Needed: 20,000 sprung jaws a year for a dress clip, each pressing cloth up to 2.5 mm thick against an ornament with 1 to 3 N, and resting open by itself at 88°. All positions are from the 2 mm hinge pin, held in two ears with outer faces 7.6 mm either side of centre. A waxed nose, 10 mm wide and of 1.45 mm radius, is centred 3.3 mm above the pin and 2.08 mm behind it. The ornament's back offers metal to grip on 25 mm below the pin, 2.5 mm in front of it and 3 to 5 mm either side of centre. A flat pad 3.9 mm in front of the pin stops the open jaw. Cloth must enter 15 mm. A finger opens it with at most 5 N but may force it with 20 N. Nothing may stand more than 5 mm behind the pin, next to skin.

The nose lets one strip be both jaw and spring: a tongue passes the pin and rides over the nose, while two side arms end in eyes rolled round the pin. I use 420 stainless, 0.75 mm, stamped soft and then hardened; it needs no plating where it rubs.

Tongue and arms are each formed 6° off their seated angle, for an estimated 14.5 N. The teeth then press with 14.5 x 3.3/25 = 1.9 N.

Slits 1 mm wide part tongue from arms and end in 5 mm rounds. A window evens the bending: its legs see 14.5 x 12/(3.58 x 0.75²/6) = 520 MPa, and the 6.6 mm root 485 MPa. Stress rises as the jaw opens, so a forced jaw has little reserve.

Four teeth taper to 0.2 mm and hook toward the hinge, to hold cloth that is drawn out. Between them a 2.7 mm tab turns 10° away from the ornament for the finger.

The part in CadQuery (millimetres):

```python
"""Back plate, drawn as it sits on the closed clip. To load the spring, form the tongue's bend to 11 degrees, not 5, and the arms' to 16.7, not 22.7.

The origin is at the root of tongue and arms, on the side next to the skin; y runs toward the hinge and z toward the ornament.
The hinge pin's axis is at y = 17.15, z = 5.79. APEX, PAD_Z and PIVOT are in the ornament's own frame, where PLATE_PLACE puts the plate.
"""

import math

import cadquery as cq

DOME, APEX = 130, cq.Vector(0, 19, 8.7)  # radius and highest point of the hollow back
DOME_CENTRE = APEX - cq.Vector(0, 0, DOME)
PAD_Z = 8.2
PIVOT_Y, PIVOT_DROP = 22.8, 3.9
EAR_X = 7.6
PLATE_W = 20.6
PLATE_T, PLATE_R, SLOPE = 0.75, 1.2, 5  # strip, bend radius, and rise toward the teeth
SLIT_X, SLIT = 7.8, 1
ROOT_D, JAW_W = 5, 23  # the slits widen to round ends and the plate with them, to spread the spring's stress
ARM_L, ARM_ANGLE = 17.3, 22.7
EYE_D, EYE_W, EYE_ANGLE, SIDE_PLAY = 2.25, 1.8, 290, 0.2  # each arm ends beside an ear, in an eye that is rolled round the pin
TONGUE_L, TONGUE_W = 21.5, 9
JAW_L, LIFT_W = 6.9, 2.7  # the jaw ends in a tab that a finger lifts it by
LIFT_L, LIFT_ANGLE = 5, 10  # the tab turns away from the body
TEETH, TOOTH_PITCH, TOOTH_TIP, TOOTH_H, TEETH_ANGLE = 2, 1.7, 0.2, 1.8, 100  # on each side of the tab, pointed and hooked toward the hinge
WINDOW = [(0, 16.7, 1.6), (-3.4, 12.9, 12), (-5.8, 8.5, 1.3), (-1.9, 4.3, 1), (1.9, 4.3, 1), (5.8, 8.5, 1.3), (3.4, 12.9, 12)]  # x, y, corner radius


def flipped(points):
    return [(-p[0], *p[1:]) for p in points]


def position(location):
    return cq.Vector(location.toTuple()[0])


def blank(points):
    """A closed wire through corners (x, y) or (x, y, radius)."""
    face = cq.Face.makeFromWires(cq.Wire.makePolygon([cq.Vector(*p[:2]) for p in points], close=True))
    for x, y, radius in (p for p in points if len(p) == 3):
        corner = min(face.Vertices(), key=lambda v: (v.Center() - cq.Vector(x, y)).Length)
        face = face.fillet2D(radius, [corner])
    return face.outerWire()


def bend_height(angle, radius, thickness):
    """A bend that starts at y = 0 turns up about a line over the sheet, or down about one under it."""
    return radius + thickness if angle > 0 else -radius


def fold(angle, radius, thickness):
    """From the start of a bend to its end."""
    z = bend_height(angle, radius, thickness)
    return cq.Location((0, 0, z)) * cq.Location((0, 0, 0), (1, 0, 0), angle) * cq.Location((0, 0, -z))


def bend(left, right, angle, radius, thickness):
    z = bend_height(angle, radius, thickness)
    return (
        cq.Workplane("XZ")
        .moveTo((left + right) / 2, thickness / 2)
        .rect(abs(right - left), thickness)
        .revolve(abs(angle), (0, z), (1 if angle > 0 else -1, z))
    )


def flange(outline, angle, radius, thickness, holes=()):
    """A bend that starts at y = 0, and the flat beyond it; the outline starts and ends at the bend."""
    flat = cq.Workplane("XY").newObject([blank(outline), *holes]).toPending().extrude(thickness)
    return bend(outline[0][0], outline[-1][0], angle, radius, thickness).union(
        flat.val().moved(fold(angle, radius, thickness))
    )


def both_sides(half):
    return half + flipped(half[::-1])


PIVOT = cq.Vector(0, PIVOT_Y, PAD_Z - PIVOT_DROP)
EYE_IN, EYE_R = EAR_X + SIDE_PLAY, EYE_D / 2
ARM_X, TONGUE_X = SLIT_X + SLIT / 2, SLIT_X - SLIT / 2
EYE_OUT, ROOT_X = EYE_IN + EYE_W, ARM_X - ROOT_D / 2
ARM = [(ARM_X, 0), (ARM_X, 12, 20), (EYE_IN, ARM_L), (EYE_OUT, ARM_L), (PLATE_W / 2, 12, 20), (PLATE_W / 2, 6.5, 8), (JAW_W / 2, 0)]
TONGUE = both_sides([(ROOT_X - ROOT_D / 2, 0), (ROOT_X - ROOT_D / 2, 1.2, 3), (TONGUE_X, 7, 3), (TONGUE_X, 13, 5), (TONGUE_W / 2, 19, 3), (TONGUE_W / 2, TONGUE_L, 0.5)])
EYE_ROOT = fold(ARM_ANGLE, PLATE_R, PLATE_T) * cq.Location((0, ARM_L, 0))
PLATE_PLACE = (
    cq.Location(PIVOT)
    * cq.Location((0, 0, 0), (1, 0, 0), -SLOPE)
    * cq.Location(position(EYE_ROOT * cq.Location((0, 0, -EYE_R))) * -1)
)
JAW_END = cq.Location((0, -JAW_L, 0), (0, 0, 1), 180)
COMB_IN = LIFT_W / 2 + SLIT
COMB_OUT = COMB_IN + TEETH * TOOTH_PITCH
TEETH_X = [COMB_IN + (k + 0.5) * TOOTH_PITCH for k in range(TEETH)]
TOOTH = PLATE_PLACE * JAW_END * fold(TEETH_ANGLE, PLATE_R, PLATE_T) * cq.Location((TEETH_X[-1], 0, 0))


def reach(location):
    """Distance along the location's y axis to the dome."""
    start = position(location)
    direction = position(location * cq.Location((0, 1, 0))) - start
    offset = start - DOME_CENTRE
    along = offset.dot(direction)
    half_chord = math.sqrt(along**2 - offset.dot(offset) + DOME**2)
    return min(abs(-along - half_chord), abs(-along + half_chord))


TEETH_L = reach(TOOTH)
COMB = [(COMB_IN, 0), *[p for x in TEETH_X for p in ((x - TOOTH_PITCH / 2, TEETH_L - TOOTH_H, 0.3), (x - TOOTH_TIP / 2, TEETH_L), (x + TOOTH_TIP / 2, TEETH_L))],
        (COMB_OUT, TEETH_L - TOOTH_H, 0.3), (COMB_OUT, 0)]
JAW = both_sides([(JAW_W / 2, 0), (JAW_W / 2, 0.5 - JAW_L, 4), (COMB_OUT, 0.5 - JAW_L, 0.4), (COMB_OUT, -JAW_L), (COMB_IN, -JAW_L),
                  (COMB_IN, 0.6 - JAW_L, 0.45), (LIFT_W / 2, 0.6 - JAW_L, 0.45), (LIFT_W / 2, -JAW_L)])
LIFT = both_sides([(LIFT_W / 2, 0), (LIFT_W / 2, LIFT_L, 1.3)])

plate = (
    cq.Workplane("XY")
    .newObject([blank(JAW)])
    .toPending()
    .extrude(PLATE_T)
    .pushPoints([(-ROOT_X, 0), (ROOT_X, 0)])
    .circle(ROOT_D / 2)
    .cutBlind(PLATE_T)
)
for arm in (ARM, flipped(ARM)):
    plate = plate.union(flange(arm, ARM_ANGLE, PLATE_R, PLATE_T))
for side in (1, -1):
    eye = bend(side * EYE_IN, side * EYE_OUT, -EYE_ANGLE, EYE_R, PLATE_T)
    plate = plate.union(eye.val().moved(EYE_ROOT))
plate = plate.union(flange(TONGUE, SLOPE, PLATE_R, PLATE_T, [blank(WINDOW)]))
for comb in (COMB, flipped(COMB)):
    plate = plate.union(flange(comb, TEETH_ANGLE, PLATE_R, PLATE_T).val().moved(JAW_END))
plate = plate.union(flange(LIFT, -LIFT_ANGLE, PLATE_R, PLATE_T).val().moved(JAW_END))

result = plate
```
